- Trim along the lower edge of a robot's upper cabinet, one on each side. It hides the leg tubes under the cabinet's floor.
- Datum: underside of the floor, midway between two M5 screws that come up from below into the cabinet's posts. The screws are 355 mm apart.
- The cabinet's side skin stands above, its outer face 13 mm outboard of the screws. The trim should continue that face.
- Lengthwise there is room for 190 mm either way from the datum.
- Leg tubes run below the floor. They reach down 25 mm, and their outer side is 24.5 mm inboard of the screws.
- Loads: knocks from shoes and trolleys; hands touch its edges. Wet cleaning.
- 400 a year, left and right together.

An angle does the whole job: one leg lies under the floor and is clamped by the post screws already there, and the other hangs down as the visible face. It is 1.5 mm steel sheet, laser-cut and bent once, then powder coated for wet cleaning.

The visible leg is 37 mm high, so it ends 12 mm below the tubes and hides them also from a low view. The clamped leg is 30 mm wide. Its inner edge comes 17 mm inboard of the screws, 7.5 mm short of the tubes.

Two 5.5 mm holes lie 177.5 mm either side of the middle, and the length is 379 mm. Since both ends are alike, the same piece turned round serves the other side, and there is one part to stock. Its outline is broken by 0.3 mm before coating, because hands meet it.

CAD program (build123d, mm):

```python
"""Sill. An angle, alike at both ends, so that one piece serves both sides. The brief's datum lies at (211, 0, 430); x points outboard and z up."""

import math
from build123d import *

UP = (0, 0, 1)
DOWN = (0, 0, -1)
CUT = Mode.SUBTRACT
CLEAR = {3: 3.4, 4: 4.5, 5: 5.5, 6: 6.6, 8: 9}  # ISO 273 clearance holes
SEAM = 1
MODULE_W = 448
MODULE_BACK = 280
FRAME_RIM_Y = -100
SILL_Z = 393
FLOOR_Z = 430
POST_X = 211
POST_YS = (-87, 268)
SILL_T = 1.5


def facing(y):
    """A sketch plane in x and z, whose normal points to the front."""
    return Plane.XZ.offset(-y)


def bosses(d, starts, way, length, mode=Mode.ADD):
    with Locations([Plane(start, z_dir=way).location for start in starts]):
        Cylinder(d / 2, length, align=(Align.CENTER, Align.CENTER, Align.MIN), mode=mode)


def holes(d, starts, way, depth):
    bosses(d, starts, way, depth, CUT)


def outline(plane, corners):
    """A polygon of (u, v) or (u, v, radius) corners."""
    points = [corner[:2] for corner in corners]
    clockwise = sum(a[0] * b[1] - a[1] * b[0] for a, b in zip(points, points[1:] + points[:1])) < 0
    with BuildSketch(plane) as sketch:
        Polygon(*(points[::-1] if clockwise else points), align=None)
        for u, v, radius in (corner for corner in corners if len(corner) > 2):
            fillet(sketch.vertices().sort_by_distance((u, v, 0))[0], radius)
    return sketch.sketch


def beside(path, gap):
    """The open path of (u, v) or (u, v, radius) corners, moved to its left by gap."""
    ways = [(Vector(b[:2]) - Vector(a[:2])).normalized() for a, b in zip(path, path[1:])]
    moved = []
    for corner, before, after in zip(path, ways[:1] + ways, ways + ways[-1:]):
        point = Vector(corner[:2]) + Vector(UP).cross(before + after) * (gap / (1 + before.dot(after)))
        moved.append((point.X, point.Y, *(radius - gap * math.copysign(1, before.cross(after).Z) for radius in corner[2:])))
    return moved


def strip(plane, path, thickness):
    """The section of a bent sheet that lies to the left of its path."""
    return outline(plane, list(path) + beside(path, thickness)[::-1])


x, length = MODULE_W / 2, MODULE_BACK - FRAME_RIM_Y - SEAM
with BuildPart() as sill:
    extrude(strip(facing(0), [(x, SILL_Z), (x, FLOOR_Z, 2 * SILL_T), (x - 30, FLOOR_Z)], SILL_T), length / 2, both=True)
    holes(CLEAR[5], [(POST_X, y - sum(POST_YS) / 2, FLOOR_Z) for y in POST_YS], DOWN, SILL_T)

result = sill.part
```
